This jaw bites the pipe from above in a pipe vise, while a turning screw foot, 15 mm across, pushes on its back with 10 kN. Take the foot's face as zero, downwards negative.

A two-piece slide closes round the jaw from front and back, and must lift it and keep it from shifting along the pipe. The slide's underside is at −9. Its slot is 15.5 mm wide there and flares 30° a side up to −2.85. Above that is a chamber 23 mm wide and 16.3 mm long.

Below, the pipe lies in a V whose sides rise at 30°. With the screw right down, the foot is 26 mm above the V's root, and 10.5 mm pipe, whose top is 11.3 mm above the root, must still be gripped. With the screw right up, the top of 89.1 mm pipe is at −31.5. The jaw should touch each pipe on both sides of its top. Oil and rain; 3,000 a year.

To touch both sides of the pipe's top, the teeth lie on a shallow V of 15° a side. There are four ridges a side, along the pipe and 3 mm apart. The smallest pipe meets the two at ±1.9 mm, the largest the outer two at ±10.9 mm.

The jaw is 24 mm wide, 60 mm long and 20 mm high over the tips. That leaves about 2 mm of stroke on 10.5 mm pipe, and 11 mm over 89.1 mm pipe for loading.

A dovetail with a 15 mm neck hangs the jaw in the slide. On it stands a key, 16 mm long and 3 mm high, which fills the chamber's length with 0.15 mm of play at each end and stops the jaw shifting. The screw pushes straight on this key.

It is C45 flat bar, sawn and milled, then hardened all round, because the foot turns on its back under load. Blackening finishes it.

The model, in OpenSCAD:

```openscad
// Upper jaw.

$fn = 96;

SLIDE_BOTTOM = -9;
UPPER_WIDTH = 24;
UPPER_HEIGHT = 20;
UPPER_LENGTH = 60;
UPPER_SLOPE = 15;
KEY_LENGTH = 16;
KEY_HEIGHT = 3;
DOVETAIL_NECK = 15;
JAW_PLAY = 0.15;
TOOTH_PITCH = 3;

// The right half of the section that keys the upper jaw to the slide.
function dovetail() =
    let (top = -KEY_HEIGHT, bottom = SLIDE_BOTTOM - JAW_PLAY)
    [
        [DOVETAIL_NECK / 2, bottom],
        [DOVETAIL_NECK / 2 + (top - bottom) * tan(30), top]
    ];

// The roots of the upper jaw's teeth, on a shallow V.
function upper_grooves() =
    let (
        step = TOOTH_PITCH * tan(UPPER_SLOPE),
        last = floor(UPPER_WIDTH / 2 / TOOTH_PITCH)
    )
    [
        for (k = [-last : last])
            [k * TOOTH_PITCH, -UPPER_HEIGHT + (TOOTH_PITCH - step) / 2 + (last - abs(k)) * step]
    ];

// The toothed edge from left to right, with flanks at 45 degrees.
function upper_teeth() =
    let (roots = upper_grooves())
    [
        roots[0],
        for (i = [1 : len(roots) - 1])
            let (
                a = roots[i - 1],
                b = roots[i],
                tip = [(a.x + b.x + a.y - b.y) / 2, (a.y + b.y + a.x - b.x) / 2]
            )
            each [tip, b]
    ];

right = concat([[UPPER_WIDTH / 2, SLIDE_BOTTOM - JAW_PLAY]], dovetail());
left = [for (i = [len(right) - 1 : -1 : 0]) [-right[i].x, right[i].y]];
key_width = 2 * dovetail()[1].x;

// The key, with a pointed root that sinks into the dovetail.
module key() {
    linear_extrude(height = KEY_LENGTH, center = true)
        polygon([
            [-key_width / 2, 0],
            [-key_width / 2, -KEY_HEIGHT],
            [0, SLIDE_BOTTOM],
            [key_width / 2, -KEY_HEIGHT],
            [key_width / 2, 0]
        ]);
}

module upper_jaw() {
    union() {
        linear_extrude(height = UPPER_LENGTH, center = true)
            polygon(concat(upper_teeth(), right, left));
        key();
    }
}

upper_jaw();
```
